Background: a ball nut behind a wall moves a lift carriage in front of it. This part joins the two through a slot. Datum: the screw's axis, and the upper face of the nut's flange (z = 0).
- Nut body: 40 mm in diameter, rising to z = 73; its end must stay free to meet a stop.
- Flange: six M6 screws from below on a 51 mm circle, at 0, 45 and 135 degrees from the crosswise axis and opposite these.
- Wall: 45 to 55 mm in front of the axis, with a slot 30 mm wide. Brush strips along the slot, on the nut's side, begin at 39 mm; the neck may part their bristles only.
- Carriage face: 92 mm in front, with two M10 screws at z = 17 and 41.
- Cables cross in front of the wall at z = 60.
- Room: 65 mm to each side behind the wall, 20 mm in front of it, between the cables and their chain.
- Force: 1.3 kN in use, 6.4 kN if the carriage jams.
- 150 a year.

The nut pushes 92 mm from the carriage, so the part is a short, deep cantilever. At a stop the nut itself takes the drive's force, but if the carriage jams, the part sees 6400 x 0.092 = 590 N m. A neck 24 wide and 54 high carries that with about 56 MPa, measured across the M10 holes. That suits 6061-T6 aluminium, milled from one block with no weld to distort it.

The neck has 3 mm of play on each side in the slot. Its height of 54 stays under the cables and leaves the nut's end standing 19 mm clear.

Round the nut, the body is 54 by 72 mm: wider to the sides, where two flange screws sit outside the bore. It rests on the flange, so the lifting force goes in by contact and the screws only clamp. The 40 mm bore is cut square to that face, or the nut would be forced askew on its screw.

The part in FreeCAD (millimetres):

```python
"""Nut bracket. Rests on the nut's flange; its neck reaches through the slot to the carriage."""

import math
import FreeCAD as App
import Part
from FreeCAD import Vector

INNER = 320  # the wall's front face; SCREW_X counts from the same zero
RAIL_SEAT = 3
BLOCK_H = 40
RAIL_X = INNER + RAIL_SEAT
BLOCK_X = RAIL_X - BLOCK_H
SCREW_X = 375
NUT_D = 40
NUT_PCD = 51
NUT_BOLTS = [(NUT_PCD / 2 * math.sin(math.radians(a)), NUT_PCD / 2 * math.cos(math.radians(a))) for a in (0, 45, 135, 180, 225, 315)]
NUT_BRACKET, NUT_BRACKET_R, NECK_W, NECK_BOLTS = (54, 72, 54), 11, 24, (17, 41)
PITCH = {3: 0.5, 4: 0.7, 5: 0.8, 6: 1, 8: 1.25, 10: 1.5}
SLIP_FIT = 0.02
X, Z = Vector(1, 0, 0), Vector(0, 0, 1)


def level(points, z=0):
    return [(x, y, z) for x, y in points]


def holes(d, points, out, depth):
    """Plain holes, or threads that go through, from a face that looks along out."""
    return [Part.makeCylinder(d / 2, depth, Vector(*p), -out) for p in points]


def tapped(d, points, out, depth):
    """Blind threads, drilled three pitches deeper."""
    core, drilled = d - PITCH[d], depth + 3 * PITCH[d]
    tips = [
        Part.makeCone(core / 2, 0, core / 2 / math.tan(math.radians(59)), Vector(*p) - out * drilled, -out)
        for p in points
    ]
    return holes(d, points, out, depth) + holes(core, points, out, drilled) + tips


def lead_in(d, z, way, size=0.5):
    """Chamfers the mouth of a bore along Z."""
    return [Part.makeCone(d / 2 + size, d / 2, size, Vector(0, 0, z), -way)]


def nut_bracket_body():
    neck, (long, wide, high) = BLOCK_X - SCREW_X, NUT_BRACKET
    half = [(neck, NECK_W / 2), (-long / 2, NECK_W / 2), (-long / 2, wide / 2), (long / 2, wide / 2)]
    points = [Vector(x, -y, 0) for x, y in half] + [Vector(x, y, 0) for x, y in reversed(half)]
    outline = Part.Face(Part.makePolygon(points + points[:1]))
    body = outline.extrude(Z * high)
    corners = [
        e for e in body.Edges
        if abs(e.BoundBox.ZLength - high) < 0.01 and e.CenterOfMass.x > neck + 1
    ]
    return body.makeFillet(NUT_BRACKET_R, corners)


high = NUT_BRACKET[2]
bracket = nut_bracket_body()
for tool in (
    holes(NUT_D + SLIP_FIT, [(0, 0, high)], Z, high)
    + lead_in(NUT_D + SLIP_FIT, 0, -Z)
    + tapped(6, level(NUT_BOLTS), -Z, 15)
    + tapped(10, [(BLOCK_X - SCREW_X, 0, z) for z in NECK_BOLTS], -X, 26)
):
    bracket = bracket.cut(tool)

result = bracket.removeSplitter()
Part.show(result)
```
